- Main case of an inline gearbox: holds gears and oil, and bolts to a machine.
- Datum: flange face and output axis. Depths run rearward; (x, y) is sideways and up.
- Machine: 250 mm flange, spigot 180 j6 x 4, four 14 mm holes on 215, at 45°; M12 nuts behind.
- Output bearing 80 x 18, front at 9. Taper cup 40 mm, front at 19.75, 66 below the axis. Seal 52 x 7, fitted from outside.
- Bearing bridge, feet at 76: 149 x 45 mm, centred at y −25; M8 at (±66, −11) and (±66, −39), 6 mm dowels at (±66, −25).
- Cover at 137: M8 at (±58, 58), (±88, −35), (±57, −114); dowels at (0, 84.5), (0, −136).
- The 108 mm output wheel enters from behind.
- Loads: 245 Nm, 4 kN on the shaft 49 mm ahead, 20 kg motor behind.
- Oil filling, level and draining, level or upright.
- 3,000 a year.

The case must join a precise flange to two bearing bores and still admit a 108 mm wheel. I make it one iron sand casting, open at the back, so no joint crosses the spigot or the bores.

Walls are 6 mm, the flange is 12 mm, and the body tapers 1.5° for draft. Three ribs run from the rear rim to the flange to carry the motor's weight. The belly steps in 63 mm behind the flange face, which clears the lower M12 nuts.

Inside, two ledges carry the bridge. They stand 116 mm apart, leaving 4 mm each side of the wheel. They are cast 2 mm proud and milled to depth.

Each bearing bore has a lead-in, and a 2.5 mm deep recess behind the outer ring for a puller's claws. The seal presses against a shoulder 8 mm in from the spigot's face. Four M10 x 1 ports on one side take the breather and plugs.

The model, in CadQuery:

```python
"""Housing. The origin is where the output axis meets the flange face. Z points forward to the output, so depths are negative; Y is up."""

from math import asin, cos, degrees, radians, sin, tan
import cadquery as cq

FLANGE_D, FLANGE_T, FLANGE_PCD, FLANGE_HOLE = 250, 12, 215, 14
SPIGOT_D, SPIGOT_H = 180, 4
FLANGE_DRAFT, FLANGE_CROWN = 1, 600  # of its back, each way from the parting line
CENTRES = 66
PINION_2_WIDTH = 40
MESH_2_Z = -53
B6208_D, B6208_WIDTH = 80, 18
B30203_D, B30203_WIDTH = 40, 13.25
OUTPUT_SEAL_D = 52
SEAL_DEPTH = 8
SEAL_STOP = 2.5
DOWEL_D = 6
DOWEL_TIGHT = 5.985
DOWEL_SLIP = 6.02
PLUG_D = 10
PLUG_SPOT = 16
PLUG_SPOT_H = 2
TAP_DRILL = {6: 5, 8: 6.8, 10: 9, 12: 10.2}
TAP_L, DRILL_L, REAM_L = 16, 18, 9
LEAD_L, LEAD_ANGLE = 1.5, 30  # at the mouth of each bored seat
CUP_RELIEF_D, RELIEF_H = 34, 2.5  # room behind an outer ring for a puller's claws
RIM_LOBES = [(0, 91), (-46, 98)]
LOBES = [(0, 84), (-41, 89), (-CENTRES, 68.5)]
JOINT_Z, RIM_T, TAPER, BLEND = -137, 7, 1.5, 3
STEP_Z, CHEEK_Y, CHIN_R = -63, -47, 62  # the belly steps in to clear the lower flange nuts
CHEEK_EDGE = [(91, -58, JOINT_Z + 1), (87, -49, STEP_Z - 5)]  # a crease that fades from the rim to the step
RIB_T, RIB_Y, RIB_Z, RIB_SLOPE = 7, 5, -125, 16.5
PADS = [  # on the rim: where each ends, and half of its outline
    (-112, [(0, 70), (31, 70), (45, 100), (0, 100)]),
    (-113, [(40, 70), (57, 46), (80, 65), (80, 69)]),
    (-109, [(0, 8), (0, -24), (110, -21), (110, 5)]),
    (-116.5, [(0, -10), (0, -47), (110, -44), (110, -10)]),
    (-115, [(0, -65), (35, -65), (92, -105), (92, -122), (0, -125)]),
    (-121, [(0, -130), (9, -130), (12, -150), (0, -150)]),
]
WALL, FLOOR_Z, BOSS_Z, BOSS_WALL = 6, -8, -31, 8
LUG_R = 9
COVER_SCREWS = [(side * x, y) for x, y in [(58, 58), (88, -35), (57, -114)] for side in (1, -1)]
COVER_DOWELS = [(0, 84.5), (0, -136)]
PORTS = {"breather": (69, 62, -85), "level": (92, -13, -121), "drain": (62, -119, -90), "front": (88, -22, -23)}
PORT_TAP_L = {"breather": 32, "level": 16, "drain": 14, "front": 14}
PORT_DRILL_L = {"breather": 36, "level": 20, "drain": 60, "front": 18}
SHELF_X, SHELF_Y, SHELF_L, SHELF_T = 58, -31, 70, 25
BRIDGE_Z = -76
BRIDGE_EDGE = 8.5
BRIDGE_X = 66
BRIDGE_Y = -25
BRIDGE_PITCH = 28
BRIDGE_GAP = 3
SEAT_R = 10
SEAT_W, SEAT_L = 2 * (BRIDGE_X + BRIDGE_EDGE + BRIDGE_GAP), BRIDGE_PITCH + 2 * (BRIDGE_EDGE + BRIDGE_GAP)
BRIDGE_DOWELS = [(side * BRIDGE_X, BRIDGE_Y) for side in (1, -1)]
BRIDGE_SCREWS = [(x, y + way * BRIDGE_PITCH / 2) for x, y in BRIDGE_DOWELS for way in (1, -1)]
FRONT_Z = -27  # back of the front bearing
COUNTER_Z = MESH_2_Z + PINION_2_WIDTH / 2
HOUSING_BORES = [(B6208_D, B6208_D - 10, 0, FRONT_Z + B6208_WIDTH), (B30203_D, CUP_RELIEF_D, -CENTRES, COUNTER_Z + B30203_WIDTH)]  # seat, relief, height, floor
AXIS_HEIGHT = RIM_LOBES[1][1] - RIM_LOBES[1][0]


def square(pcd):
    """Four places at 45 degrees on a pitch circle."""
    return [(pcd / 2 * cos(radians(a)), pcd / 2 * sin(radians(a))) for a in range(45, 360, 90)]


def step(d, start, end, lead=1, root=0.8):
    """One diameter of a turned outline. Outlines are (radius, z, corner): a corner over 0 is a radius, under 0 a chamfer."""
    return [(d / 2, start, -lead), (d / 2, end, root)]


def seal_seat(d, face, way, end):
    """A lip seal's bore with its lead-in and its stop."""
    r, floor = d / 2, face + way * SEAL_DEPTH
    return [(r + 0.35, face, 0), *step(d, face + way, floor, 0, 0.5), (r - SEAL_STOP, floor, 0), (r - SEAL_STOP, end, 0)]


OUTPUT_SEAL_SEAT = seal_seat(OUTPUT_SEAL_D, SPIGOT_H, -1, FLOOR_Z)
FLANGE_EDGE = [(FLANGE_D / 2 - 1.6, 1, 0), (FLANGE_D / 2 + 1, -1.6, 0)]


def turned(outline):
    """A closed outline revolved about Z."""
    points = [(r, z) for r, z, _ in outline]
    half = cq.Sketch().polygon([*points, points[0]])
    for r, z, corner in outline:
        if corner:
            half = half.reset().vertices(cq.selectors.NearestToPointSelector((r, z, 0)))
            half = half.fillet(corner) if corner > 0 else half.chamfer(-corner)
    return cq.Workplane("XZ").placeSketch(half.reset()).revolve(360, (0, 0, 0), (0, 1, 0))


def blind_hole(d, length, drill, depth):
    """A tapped or reamed hole along +Z, with its drilling and the drill's point."""
    return turned([(0, 0, 0), (d / 2, 0, 0), (d / 2, length, 0), (drill / 2, length, 0), (drill / 2, depth, 0), (0, depth + drill / 2 * tan(radians(20)), 0)])


def tapped(d):
    return blind_hole(d, TAP_L, TAP_DRILL[d], DRILL_L)


def dowel_hole(d):
    return blind_hole(d, REAM_L, DOWEL_D - 0.2, REAM_L + 1)


def bored(d, mouth, floor):
    """A seat along +Z with its lead-in."""
    return turned([(0, mouth, 0), (d / 2 + LEAD_L * tan(radians(LEAD_ANGLE)), mouth, 0), *step(d, mouth + LEAD_L, floor, 0, 0), (0, floor, 0)])


def spread(tool, places, z):
    """Copies of a tool at several places of one height."""
    return cq.Workplane(obj=cq.Compound.makeCompound([tool.val().moved(cq.Location(cq.Vector(x, y, z))) for x, y in places]))


def blend(body, parts, radius, below=0):
    """Round the edges that a body has gained where its parts meet, between the joint and a height."""
    old = cq.Compound.makeCompound([edge for part in parts for edge in part.edges().vals()])

    def gained(edge):
        if not JOINT_Z + 1 < edge.Center().z < below:
            return False
        points = [cq.Vertex.makeVertex(*edge.positionAt(t).toTuple()) for t in (0.3, 0.6)]
        return any(old.distance(point) > 0.01 for point in points)

    return body.edges().filter(gained).fillet(radius)


def egg(out, lobes=LOBES):
    """The hull of circles that stand one under the other, grown by out, drawn on the joint."""
    leans = [degrees(asin((r1 - r0) / (y0 - y1))) for (y0, r0), (y1, r1) in zip(lobes, lobes[1:])]

    def on(lobe, lean, side):
        y, r = lobes[lobe]
        return side * (r + out) * cos(radians(lean)), y + (r + out) * sin(radians(lean))

    section = cq.Workplane(origin=(0, 0, JOINT_Z)).moveTo(*on(0, leans[0], 1)).threePointArc(on(0, 90, 1), on(0, leans[0], -1))
    for k, lean in enumerate(leans):
        if k:
            section = section.threePointArc(on(k, 0, -1), on(k, lean, -1))
        section = section.lineTo(*on(k + 1, lean, -1))
    section = section.threePointArc(on(-1, -90, 1), on(-1, leans[-1], 1))
    for k, lean in reversed(list(enumerate(leans))):
        section = section.lineTo(*on(k, lean, 1))
        if k:
            section = section.threePointArc(on(k, 0, 1), on(k, leans[k - 1], 1))
    return section.close()


def barrel(out, front):
    """The tapered body from the joint to front, grown by out."""
    body = egg(out).extrude(front - JOINT_Z, taper=TAPER)
    section = (
        cq.Sketch()
        .polygon([(-100, -150), (100, -150), (100, CHEEK_Y - out + 2), (0, CHEEK_Y - out - 12), (-100, CHEEK_Y - out + 2), (-100, -150)])
        .push([cq.Location(cq.Vector(0, -CHIN_R, 0), cq.Vector(0, 0, 1), 90)])
        .circle(CHIN_R + out, mode="s")
        .reset()
        .vertices(cq.selectors.BoxSelector((-90, -90, -1), (90, 0, 1)))
        .fillet(2 * BLEND)
        .reset()
    )
    relief = (
        cq.Workplane(origin=(0, 0, STEP_Z + out))
        .placeSketch(section)
        .extrude(-STEP_Z - out)
        .edges("<Z")
        .fillet(BLEND)
    )
    return blend(body.cut(relief), [body, relief], 2 * BLEND + out / 2, front - 1)


def housing_rim():
    """The rim at the joint, with its pads for screws, dowels and plugs."""
    middle = egg(BLEND).extrude(-JOINT_Z).solids().val()

    def inside(vertex):
        return middle.isInside(vertex.Center())

    def crosses(shape):
        return shape.Center().z > JOINT_Z + 1 and len({inside(v) for v in shape.Vertices()}) == 2

    rim = cq.Workplane(origin=(0, 0, JOINT_Z)).circle(AXIS_HEIGHT + 1).extrude(RIM_T)
    for z, half in PADS:
        pad = cq.Workplane(origin=(0, 0, JOINT_Z)).polyline(half).close().extrude(z - JOINT_Z)
        rim = rim.union(pad.union(pad.mirror("YZ")))
    rim = rim.intersect(egg(0, RIM_LOBES).extrude(-JOINT_Z).cut(egg(-1).extrude(-JOINT_Z)))
    rim = rim.edges().filter(crosses).fillet(BLEND + 0.5)
    rim = rim.faces().filter(crosses).edges().filter(lambda e: not any(map(inside, e.Vertices()))).fillet(BLEND - 0.5)
    core = egg(0).extrude(max(z for z, _ in PADS) + BLEND + 1 - JOINT_Z, taper=TAPER)
    return blend(rim.union(core), [rim, core], BLEND)


def housing_outside():
    below_flange = cq.Workplane(origin=(0, 0, JOINT_Z)).rect(2 * FLANGE_D, 2 * FLANGE_D).extrude(-FLANGE_T / 2 - JOINT_Z)

    # ribs
    section = cq.Sketch().push([(0, -25)]).trapezoid(RIB_T + 2.5, 50, 90 - TAPER).reset().vertices(">Y").fillet(2).reset()
    slope = cq.Plane(origin=(0, RIM_LOBES[0][1], RIB_Z), xDir=(1, 0, 0), normal=(0, sin(radians(RIB_SLOPE)), cos(radians(RIB_SLOPE))))
    rib = cq.Workplane(slope).workplane(offset=JOINT_Z).placeSketch(section).extrude(-2 * JOINT_Z).intersect(below_flange)
    ribs = rib
    for angle in (90, -90):
        ribs = ribs.union(rib.rotate((0, 0, 0), (0, 0, 1), angle).translate((0, RIB_Y, 0)))
    body = barrel(0, -FLANGE_T / 2)
    body = blend(body.union(ribs), [body, ribs], BLEND, -FLANGE_T)

    # pad of the front port
    x, y, z = PORTS["front"]
    pad = (
        cq.Workplane("ZY", origin=(x + PLUG_SPOT_H, y, 0))
        .slot2D(2 * abs(z) + PLUG_SPOT + 5, PLUG_SPOT + 5)
        .extrude(2 * WALL, taper=-TAPER)
        .intersect(below_flange)
    )
    body = blend(body.union(pad), [body, pad], BLEND, -FLANGE_T)

    # flange
    back = [(x, (abs(x) - square(FLANGE_PCD)[0][0]) * tan(radians(FLANGE_DRAFT)) - FLANGE_T) for x in (-AXIS_HEIGHT, 0, AXIS_HEIGHT)]
    section = (
        cq.Sketch()
        .polygon([*back, (AXIS_HEIGHT, 0), (-AXIS_HEIGHT, 0), back[0]])
        .vertices("<Y")
        .fillet(FLANGE_CROWN)
        .reset()
    )
    flange = cq.Workplane("XZ", origin=(0, AXIS_HEIGHT, 0)).placeSketch(section).extrude(2 * AXIS_HEIGHT)
    body = blend(body.union(flange), [body, flange], BLEND)
    body = body.cut(cq.Workplane(origin=(0, 0, -2 * FLANGE_T)).circle(FLANGE_D).circle(FLANGE_D / 2).extrude(2 * FLANGE_T))

    # bosses of the side ports
    for x, y, z in (PORTS["breather"], PORTS["drain"]):
        boss = (
            cq.Workplane(origin=(0, y, z))
            .polyline([(0, 0), (0, PLUG_SPOT / 2 + 4.5), (x + PLUG_SPOT_H, PLUG_SPOT / 2 + 2.5), (x + PLUG_SPOT_H, 0)])
            .close()
            .revolve(360, (0, 0, 0), (1, 0, 0))
        )
        body = blend(body.union(boss), [body, boss], BLEND)

    # rim and cheeks
    crease = cq.Sketch().polygon([(0, 0), (-4, 26), (-9, -10), (0, 0)]).vertices(">X").fillet(2 * BLEND).reset()
    cheek = cq.Workplane().placeSketch(*[crease.moved(cq.Location(cq.Vector(*place))) for place in CHEEK_EDGE]).loft()
    return body.union(housing_rim()).union(cheek).union(cheek.mirror("YZ"))


def housing_room():
    """The oil room as cored."""
    section = (
        cq.Sketch()
        .circle(B6208_D / 2 + BOSS_WALL)
        .push([(0, -CENTRES)])
        .circle(B30203_D / 2 + BOSS_WALL)
        .reset()
        .clean()
        .vertices(cq.selectors.BoxSelector((-20, -50, -1), (20, -40, 1)))
        .fillet(2 * BLEND)
        .reset()
    )
    bosses = cq.Workplane(origin=(0, 0, BOSS_Z)).placeSketch(section).extrude(-BOSS_Z)
    room = barrel(-WALL, FLOOR_Z).cut(bosses).edges(">Z").fillet(BLEND)
    lug = cq.Workplane().cylinder(2 * (DRILL_L + WALL), LUG_R).edges("%CIRCLE").fillet(BLEND)
    lugs = spread(lug, COVER_SCREWS, JOINT_Z)
    shelf = cq.Workplane().box(40, SHELF_L, SHELF_T, centered=(True, True, False)).edges().fillet(BLEND)
    shelves = spread(shelf, [(side * (SHELF_X + 20), SHELF_Y) for side in (1, -1)], BRIDGE_Z - 2)
    return blend(room.cut(lugs).cut(shelves), [room, lugs, shelves], BLEND - 0.5)


housing = (
    housing_outside()
    .union(turned([(0, 0, 0), (SPIGOT_D / 2, 0, 0), (SPIGOT_D / 2, SPIGOT_H, -0.5), (0, SPIGOT_H, 0)]))
    .cut(housing_room())
    .cut(turned([*OUTPUT_SEAL_SEAT, (0, FLOOR_Z, 0), (0, SPIGOT_H, 0)]))
    .cut(turned([*FLANGE_EDGE, (FLANGE_D / 2 + 1, 1, 0)]))
    .cut(cq.Workplane().pushPoints(square(FLANGE_PCD)).circle(FLANGE_HOLE / 2).extrude(-(FLANGE_T + BLEND + 2)))
)
for d, relief, y, z in HOUSING_BORES:
    housing = housing.cut(bored(d, BOSS_Z, z).translate((0, y, 0)))
    housing = housing.cut(cq.Workplane(origin=(0, y, z)).circle(relief / 2).extrude(RELIEF_H))
housing = housing.cut(
    cq.Workplane(origin=(0, BRIDGE_Y, BRIDGE_Z)).rect(SEAT_W, SEAT_L).extrude(-2 * BLEND).edges("|Z").fillet(SEAT_R)
)
for places, z, hole in ((COVER_SCREWS, JOINT_Z, tapped(8)), (COVER_DOWELS, JOINT_Z, dowel_hole(DOWEL_SLIP)),
                        (BRIDGE_SCREWS, BRIDGE_Z, tapped(8)), (BRIDGE_DOWELS, BRIDGE_Z, dowel_hole(DOWEL_TIGHT))):
    housing = housing.cut(spread(hole, places, z))
for name, place in PORTS.items():
    housing = housing.cut(cq.Workplane("YZ", origin=place).circle(PLUG_SPOT / 2).extrude(WALL))
    housing = housing.cut(cq.Workplane("YZ", origin=place).circle(PLUG_D / 2).extrude(-PORT_TAP_L[name]))
    housing = housing.cut(cq.Workplane("YZ", origin=place).circle(TAP_DRILL[PLUG_D] / 2).extrude(-PORT_DRILL_L[name]))

result = housing
```
